The wrist body of a small robot is open on top, so that the plugs of the motor inside can be reached. The opening needs a lid that keeps dust and oil mist out.

Datum: the middle of the wrist's width, above its bend axis, on the milled top face; y to the rear.
- Opening: x = -20 to 16, y = -20 to 62.
- Top face: about 59 mm wide and back to y = 72. In front it narrows from full width at y = -26 to 32 mm at y = -38.
- M3 threads at (±24.5, -17), (±24.5, 59) and (0, 66.5).
- The bend axis lies 35 mm below the face; everything must stay within 83 mm of it, or it hits the forearm.
- No load but handling. It comes off for service.
- 450 a year.

A flat lid on a flat face needs no forming, so I laser cut it from 5052 sheet; then it is tumbled and painted.

The screws stand 76 mm apart along the sides, and the lid has to press on its sealing between them. I choose 2.5 mm, which is stiff enough to lie flat with liquid gasket and still low. The rear edge at y = 71 then lies √(71² + 37.5²) = 80 mm from the bend axis, inside the 83 mm limit.

The outline is 56 mm wide, so it stays within the top face and no edge overhangs where the wrist swings through the fork. In front it tapers with the body to y = -38, its corners rounded. Five 3.4 mm holes match the threads. The fifth, in the middle of the rear edge, holds the lid down where the land behind the opening is narrow.

The part in CadQuery (millimetres):

```python
"""Wrist cover."""

import cadquery as cq

CLEARANCE = {2.5: 2.9, 3: 3.4, 4: 4.5, 5: 5.5, 6: 6.6, 10: 11}
LID_T = 2.5
LID_BACK, LID_LAP = 71, 9


def corners(w, h, x=0, y=0):
    return [(x + i * w / 2, y + j * h / 2) for i, j in ((-1, -1), (1, -1), (1, 1), (-1, 1))]


LID_POINTS = [*corners(49, 76, 0, 21), (0, LID_BACK - LID_LAP / 2)]

plate = (
    cq.Workplane("XY")
    .polyline([(-28, LID_BACK), (-28, -26), (-12, -38), (12, -38), (28, -26), (28, LID_BACK)])
    .close()
    .extrude(LID_T)
)
plate = plate.edges("|Z and (not (<Y or >Y))").fillet(8)
plate = plate.edges("|Z and >Y").fillet(5)
plate = plate.edges("|Z and <Y").fillet(12)

result = (
    plate.faces(">Z")
    .workplane(origin=(0, 0, 0))
    .pushPoints(LID_POINTS)
    .hole(CLEARANCE[3])
)
```
